- Keeps the steel frame of a sink bottom grid from knocking against the walls of the bowl. Eight are fitted to each grid, so 400,000 a year.
- It sits on a straight, round, 5 mm steel rail. Datum: the rail's centre line.
- Wires are welded on top of the rail. The tightest space between two of them is 26.5 mm along the rail.
- It must hold the rail's outer face at least 1.5 mm off the wall.
- The user pushes it on from outside the grid and pulls it off by hand, without tools. The rail's ends aren't accessible.
- It must stay where it is put when wiped or held under the tap, even when soapy.
- Hot water, cooking fat, detergents.

The rail has no free end to thread a ring over, so this is a sleeve with a slit along its whole length. It goes on from outside with the slit first, so the slit ends up facing into the grid and the closed back meets the wall.

The outside is 8.5 mm and the bore 4.3 mm, which gives a wall of 2.1 mm against the 1.5 mm asked. The bore is 0.7 mm smaller than the rail, so the sleeve grips. The slit opens outward at 60° and its lips are rounded to 0.5 mm, so it leads itself over the rail.

The length of 19 mm leaves 3.7 mm to the wires on each side.

I use nitrile rubber of 90 Shore A, injection moulded round a mandrel; it resists fat, and the hard grade holds the lips closed. A soapy bumper should pull off at about 5.5 N, which is still to be tested. If one is rolled with its slit outward, it protects less.

The model, in OpenSCAD:

```openscad
// Bumper. A sleeve along X that snaps over a rail; its slit, toward -Y, faces away from the bowl.

$fn = 96;

BUMPER_D = 8.5;
BUMPER_L = 19;
BUMPER_BORE = 4.3; // grips the rail
BUMPER_SLIT = 1.4; // at the bore, before the lips are rounded and the rail spreads them
LIP_FLARE = 30; // lead-in
LIP_R = 0.5;

flare = tan(LIP_FLARE);
slit = [[0, 0], [-BUMPER_D, BUMPER_D * flare], [-BUMPER_D, -BUMPER_D * flare]];

module slit_cutter() {
    translate([BUMPER_SLIT / 2 / flare - BUMPER_BORE / 2, 0])
        polygon(slit);
}

module bumper() {
    rotate([90, 0, 90])
        linear_extrude(BUMPER_L, center = true)
            offset(r = LIP_R)
                offset(delta = -LIP_R)
                    difference() {
                        circle(d = BUMPER_D);
                        circle(d = BUMPER_BORE);
                        slit_cutter();
                    }
}

bumper();
```
